An electrical cabinet of about 50 kg hangs beside a milling machine's column, 50 mm away from it, on two horizontal arms, one 388 mm above the other, that bridge this gap. From the cabinet's front edge, the column has M8 threads at 48 and 348 mm for each arm.

The cabinet rests by a steel angle on top of each arm, 25 mm above the line of those threads, and is held there by M5 screws at 98 and 318 mm, in the middle of the gap. Its centre of mass is about 215 mm out from the column and 300 mm back. One arm may have to take the whole weight while the cabinet is being set down. The air carries oil mist; 50 arms a year.

A gap of 50 mm and a rest 25 mm above the bolt line fit a stock box section, 50 x 50 x 4 mm, in S235. It is sawn to 388 mm, drilled and painted, with no welding.

Each M8 bolt must clamp only the wall that touches the column; pulling on both walls would squeeze the tube. So the near wall has 9 mm holes, and the outer wall has 14.5 mm holes that let the 13 mm bolt heads and the key through.

The whole cabinet weighs 490 N. Its side hangs at the far edge of the gap, so at worst it rests on the outer edge of the tube's flat top, 44 mm out from the column. The tube's corners are rounded by 6 mm, so it bears on the column only down to 19 mm below the bolts, and one arm's two bolts together see 490 x 44 / 19 = 1135 N of pull. The cabinet also tips outward and pulls at the top of the upper arm, 44 mm above that bearing edge, with 490 x 171 / 388 = 216 N. This adds 216 x 44 / 19 = 500 N and brings that arm's bolts to about 1640 N, still little for two M8. The centre of mass, 300 mm back, lies between the two bolts. The 4 mm top wall gives the M5 threads five turns, enough to hold the angle in place.

CAD program (build123d, mm):

```python
"""Cabinet arm. Its front end and the cabinet's front edge lie at y = 82; the column is on the +x side, and z points up from the line of the bolts."""

import math
from build123d import *

CLEAR = {3: 3.4, 4: 4.5, 5: 5.5, 6: 6.6, 8: 9, 10: 11, 12: 13.5, 16: 17.5}


def grid(us, vs):
    return [(u, v) for u in us for v in vs]


ARM_SIZE = 50
ARM_WALL = 4
ARM_R = 6
ARM_BOLT_Y = (130, 430)
LEDGE_SCREWS = grid((ARM_SIZE / 2,), (180, 400))
CABINET_Y = (82, 682)
CUT = Mode.SUBTRACT


def point(axis, along, across):
    u, v = across[:2]
    return Vector({"x": (along, u, v), "y": (u, along, v), "z": (u, v, along)}[axis])


def way(axis, sign=1):
    return point(axis, math.copysign(1, sign), (0, 0))


def rect(u0, u1, v0, v1, r=0):
    return [(u0, v0, r), (u1, v0, r), (u1, v1, r), (u0, v1, r)]


def sketch(axis, along, corners):
    """A face through corners (u, v) or (u, v, radius)."""
    spots = [point(axis, along, c) for c in corners]
    edges, ends = [], []
    for k, c in enumerate(corners):
        here, r = spots[k], c[2] if len(c) > 2 else 0
        back, on = (spots[k - 1] - here).normalized(), (spots[(k + 1) % len(spots)] - here).normalized()
        half = math.radians(back.get_angle(on)) / 2
        ends.append((here + back * (r / math.tan(half)), here + on * (r / math.tan(half))) if r else (here, here))
        if r:
            edges.append(Edge.make_three_point_arc(ends[-1][0], here + (back + on).normalized() * (r / math.sin(half) - r), ends[-1][1]))
    edges += [Edge.make_line(a[1], b[0]) for a, b in zip(ends, ends[1:] + ends[:1]) if (a[1] - b[0]).length > 1e-5]
    return Face(Wire.combine(edges, 1e-4)[0])


def raised(face, axis, start, end, draft, edge, mode):
    """Extrudes a face from start to end, with draft, and rounds the far edge."""
    if face.normal_at().dot(way(axis, end - start)) < 0:
        face = -face
    with BuildPart(mode=Mode.PRIVATE) as body:
        extrude(face, abs(end - start), dir=way(axis, end - start), taper=draft)
        if edge:
            fillet(body.faces().sort_by(Axis((0, 0, 0), way(axis, end - start)))[-1].edges(), edge)
    add(body.part, mode=mode)


def prism(axis, start, end, corners, mode=Mode.ADD, draft=0, edge=0):
    raised(sketch(axis, start, corners), axis, start, end, draft, edge, mode)


def rods(axis, start, end, centres, d, mode=Mode.ADD):
    add([Solid.make_cylinder(d / 2, abs(end - start), Plane(point(axis, start, c), z_dir=way(axis, end - start))) for c in centres], mode=mode)


def holes(axis, start, end, centres, d):
    rods(axis, start, end, centres, d, CUT)


def box_section(axis, start, end, size, wall, r):
    half = size / 2
    prism(axis, start, end, rect(-half, half, -half, half, r))
    prism(axis, start, end, rect(wall - half, half - wall, wall - half, half - wall, r - wall), CUT)


with BuildPart() as arm:  # box section 50 x 50 x 4
    box_section("y", CABINET_Y[0], 470, ARM_SIZE, ARM_WALL, ARM_R)
    holes("x", 0, ARM_SIZE, grid(ARM_BOLT_Y, (0,)), CLEAR[8])
    holes("x", 0, -ARM_SIZE, grid(ARM_BOLT_Y, (0,)), 14.5)  # the bolts' heads pass
    holes("z", 0, ARM_SIZE, [(x - ARM_SIZE / 2, y) for x, y in LEDGE_SCREWS], 5)

result = arm.part
```
